- The turning cup of a flooded outrunner motor: it carries the magnets and drives a propeller at 3,800 rpm.
- Datum: shaft axis z; the stator's stack lies from z −29 to −43, its windings reach z −45.5.
- Magnet ring: 35 mm outside, 16 long, from z −28 to −44, with its own steel yoke; it is bonded.
- Shaft: 4.03 mm where it is pressed in, with a shoulder at z −50.1. A clip on it, whose top is at z −60.1, takes the thrust astern.
- Bush: a plastic flange 11 mm across ends at z −50 and takes the thrust ahead.
- Propeller: slips on from below with a 38.4 mm bore, seats at z −54, and has two M3 clearance holes at radius 10, a central recess 10.6 mm across down to z −63.5, and four 5 mm drain holes at radius 12, 60° to either side of the screws.
- Loads: 0.44 N m, 45 N either way.
- Sea water and grit must be able to leave.
- 400 a year.

The bell rubs on a bush and stands in sea water, so it is turned from 316. It needn't be magnetic, as the magnet ring brings its own yoke.

Magnet seat and shaft bore are cut in one chucking, to keep the magnets true to the shaft. The ring rests on a 1 mm shoulder at z −44, inside a 1.5 mm wall. The floor is 3.9 mm thick, which gives the M3 threads nearly eight turns. At radius 10 the two screws share 0.44 N m as 22 N each.

A boss 10 mm across runs 6 mm below the floor and lengthens the 4 mm press bore to 9.9 mm. The floor stops 0.1 mm from the bush, so the rotor has play until thrust closes it. Four 5 mm holes in the floor, in line with the propeller's, let water and grit out.

The part in OpenSCAD (millimetres):

```openscad
// Rotor bell.

$fn = 96;

TUBE_END = -49;
STATOR_Z = -29;
STACK = 14;
MAGNET_D = 35;
BELL_R = 19;
BELL_Z = -27;
BELL_END = -54;
BELL_BOSS_R = 5;
SHAFT_END = -60;
SHAFT_SEAT_D = 4;
BUSH_FLANGE = 1;
END_PLAY = 0.1;
PROP_SCREW_R = 10;
BELL_FLOOR = TUBE_END - BUSH_FLANGE - END_PLAY;
PROP_SCREW_D = 3;
FLUSH_D = 5;  // through bell and hub: water and grit leave the motor by them
eps = 0.01;

// Holes up from height z, on a circle of radius r.
module drilled(r, angles, z, d, depth)
    for (a = angles)
        rotate([0, 0, a])
            translate([r, 0, z - eps])
                cylinder(d = d, h = depth + eps);

// The half section, as r and z.
module bell_section() {
    bore = SHAFT_SEAT_D / 2;
    magnet_r = MAGNET_D / 2;
    inner_r = magnet_r - 1;
    shoulder = STATOR_Z - STACK - 1;
    fillet = 0.5;
    rim = 0.3;
    edge = 0.5;

    polygon(concat(
        [[bore, BELL_FLOOR]],
        [for (a = [-90 : 7.5 : 0])
            [inner_r - fillet + fillet * cos(a), BELL_FLOOR + fillet + fillet * sin(a)]],
        [
            [inner_r, shoulder],
            [magnet_r, shoulder],
            [magnet_r, BELL_Z - rim],
            [magnet_r + rim, BELL_Z],
            [BELL_R - rim, BELL_Z],
            [BELL_R, BELL_Z - rim],
            [BELL_R, BELL_END + edge],
            [BELL_R - edge, BELL_END],
            [BELL_BOSS_R, BELL_END],
            [BELL_BOSS_R, SHAFT_END + edge],
            [BELL_BOSS_R - edge, SHAFT_END],
            [bore + rim, SHAFT_END],
            [bore, SHAFT_END + rim]
        ]
    ));
}

difference() {
    rotate_extrude($fn = 192) bell_section();
    drilled(PROP_SCREW_R, [0, 180], BELL_END, PROP_SCREW_D, 5);
    drilled(PROP_SCREW_R + 2, [60, 120, 240, 300], BELL_END, FLUSH_D, 5);
}
```
